A biosafety cabinet's filters are changed through an opening in its sloping front. This part closes that opening.

Heights run up the slope from the opening's lower edge:

- Opening: 980 wide x 556 mm high, with flat seats all round.
- The shut window's top edge is 22 mm below the opening; the cover must come off above it. The window's two belt fittings, each 70 mm wide and centred 380 mm from the middle, reach 20 mm higher than its edge.
- The open window and its belt fittings pass in front, up to 418 mm high. There, nothing may stand more than 8 mm off the seat.
- Width: at most 1,020 mm, between motor brackets.
- The tube that winds the belts lies across the cover between these brackets, its middle 527 mm up, and the belts run down from it 17 mm off the seat. Tube and belts must come off before the cover. The brackets also carry the gas springs that hold up the operating panel, so the panel must be propped first.
- Seal: foam 14 mm wide, squeezed from 3 to 2 mm, pushing back at an estimated 35 kPa. Keep at least 25% squeeze everywhere.
- Pressure: the space behind is under suction, at most 500 Pa, or about 300 N in all.
- Nine leads and hoses pass through M12 glands.
- Opened only for service; 1,000 a year.

The window passing in front rules out deep folds or clamps, so this is a flat 1.5 mm plate, 1,008 x 603 mm, held by low screws. It is laser cut from DC01 and powder coated. Its lower edge lies 4 mm above the shut window's glass, but 16 mm below the tops of the belt fittings, so the plate is drawn up from behind them.

A thin plate needs close screws. Thirty-four 4.5 mm holes for M4 stand 95 mm apart along the top, up to 100 mm along the bottom and 105 mm up the sides. The foam pushes with 14 x 0.035 = 0.49 N/mm. A 14 mm edge strip, held at both screws, bows 0.49 x 105⁴ / (384 x 205,000 x 3.9) = 0.19 mm. That leaves 0.81 mm of squeeze, or 27%. Bowing grows with the fourth power of the pitch, so half as many screws would leave too little squeeze.

With an even row along the bottom, the cover couldn't be undone: two of its screws, 380 mm either side of the middle, would sit behind the shut window's belt fittings, 9 mm below their tops, and behind the glass when the window is raised. So a pair, 330 and 430 mm from the middle, takes the place of each. Their centres lie 15 mm clear of the fittings, and the widest gap there is 100 mm. The designers of the seat and the foam are asked to match these four places, and to leave out those at 380 mm: M4 press-in nuts in 5.4 mm holes in the seat, and 8 mm holes in the foam for the screws' spacers.

Nine 12.2 mm holes for the glands lie in one row, 452 mm above the opening's lower edge. The window's fittings never reach that height.

The price of the simple plate is 34 screws to undo at each filter change, once the winding tube and belts are off.

CAD program (CadQuery, mm):

```python
"""Front plate.

The origin is the middle of the plate's foam side, 283.5 mm above the opening's lower edge; y runs up the slope, z toward the user.
SILL, PANE_LOW, PANE_TOP, COVER_LOW, COVER_TOP and LEAD_Y fix heights from the foot of the sloping front, 803 mm below the opening's lower edge.
"""

import cadquery as cq

MEDIUM = 1.5
CLEAR = {3: 3.4, 4: 4.5, 5: 5.5, 6: 6.6, 8: 10, 10: 11}  # clearance holes
SILL = 88
PAD = 3
OPENING = 200
PANE_H = 690
PANE_LOW = SILL + PAD + OPENING
PANE_TOP = PANE_LOW + PANE_H
COVER_W = 1008
COVER_TOP = 1388
COVER_RIM = 14
COVER_PITCH, COVER_ROW, COVER_COLUMN = (95, 105), 11, 5
COVER_LOW = PANE_TOP - OPENING + 4
LEAD_Y = 1255
BELT_X, BUCKLE_W = 380, 70  # the window's belt fittings, which hide the plate's lower edge when it is shut
BUCKLE_SCREWS = (330, 430)  # lower screws on either side of each fitting

COVER_H = COVER_TOP - COVER_LOW
ROW_Y = (COVER_H - COVER_RIM) / 2
TOP_X = [COVER_PITCH[0] * (i - (COVER_ROW - 1) / 2) for i in range(COVER_ROW)]
LOW_X = [x for x in TOP_X if abs(abs(x) - BELT_X) > BUCKLE_W / 2] + [side * x for side in (-1, 1) for x in BUCKLE_SCREWS]
ROW_SCREWS = [(x, ROW_Y) for x in TOP_X] + [(x, -ROW_Y) for x in LOW_X]
GLANDS = [(120 + 40 * (i - 4), LEAD_Y - COVER_LOW - COVER_H / 2) for i in range(9)]  # two UV leads, four pressure hoses, speed, blower, sockets

result = (
    cq.Workplane("XY")
    .box(COVER_W, COVER_H, MEDIUM, centered=(True, True, False))
    .edges("|Z")
    .fillet(2)
    .faces(">Z")
    .workplane(origin=(0, 0, 0))
    .pushPoints(ROW_SCREWS)
    .hole(CLEAR[4])
    .faces(">Z")
    .workplane(origin=(0, 0, 0))
    .rarray(COVER_W - COVER_RIM, COVER_PITCH[1], 2, COVER_COLUMN)
    .hole(CLEAR[4])
    .faces(">Z")
    .workplane(origin=(0, 0, 0))
    .pushPoints(GLANDS)
    .hole(12.2)
)
```
